- Wanted: the piece that fastens an upright steel channel, the guide column of a lift, to a robot's floor plate. One goes on each flank.
- Channel: 180 wide, 60 deep, its flanks 90 mm from the middle. Its sawn lower end is not square enough to stand on.
- Floor plate: a milled seat reaches 137 mm from the middle. On each side it has two M8 threads, 112 mm from the middle and 38 mm apart, and an 8 mm dowel hole midway between them.
- The column must stand square to the seat, since the lift's rails are on it.
- Load: 1.2 kN up or down at each flank when the robot's arm stretches sideways.
- 40 a year.

Because the channel's end cannot be trusted, the feet alone touch the seat. Each is a 40 × 60 mm block of 12 mm S235 plate, laser-cut and welded to the channel's flank. After welding, both soles are faced in one plane, square to the rail seats. That takes 0.5 mm and leaves 11.5 mm, with the channel's end just clear of the floor.

The foot matches the channel's 60 mm depth, so the weld runs along the whole flank. Two 9 mm holes pass the M8 screws, and an 8 mm hole between them takes the dowel that fixes the position. The laser leaves the dowel hole out, since a cut hole is too rough for a dowel and the weld would shift it. Once the column is screwed down in its place, the hole is drilled 7.8 mm and reamed to 8 H7 from below, through the floor plate's dowel hole.

The screws pull 22 mm from the weld: 1,200 × 22/(60 × 11.5²/6) = 20 MPa. The outer edge ends at 130 mm, inside the milled seat.

CAD program (CadQuery, mm):

```python
"""Tower foot. Welded beside the channel, whose sawn end stays clear of the seat. Drawn where it stands on the right, over its milled sole"""

import cadquery as cq

CLEAR = {3: 3.4, 4: 4.5, 5: 5.5, 6: 6.6, 8: 9, 10: 11, 12: 13}
TOWER_W = 180
TOWER_D = 60
TOWER_PLATE_T = 12
TOWER_FOOT_W = 40
TOWER_SCREWS = (224, 38)
TOWER_PIN = 8
SEAT_SKIM = 0.5
SIDES = (-1, 1)

thick = TOWER_PLATE_T - SEAT_SKIM
foot = (
    cq.Workplane("XY")
    .center((TOWER_W + TOWER_FOOT_W) / 2, 0)
    .rect(TOWER_FOOT_W, TOWER_D)
    .extrude(thick)
)
foot = (
    foot.faces(">Z")
    .workplane(origin=(TOWER_SCREWS[0] / 2, 0, thick))
    .pushPoints([(0, side * TOWER_SCREWS[1] / 2) for side in SIDES])
    .hole(CLEAR[8])
)
foot = (
    foot.faces(">Z")
    .workplane(origin=(TOWER_SCREWS[0] / 2, 0, thick))
    .hole(TOWER_PIN)
)

result = foot
```
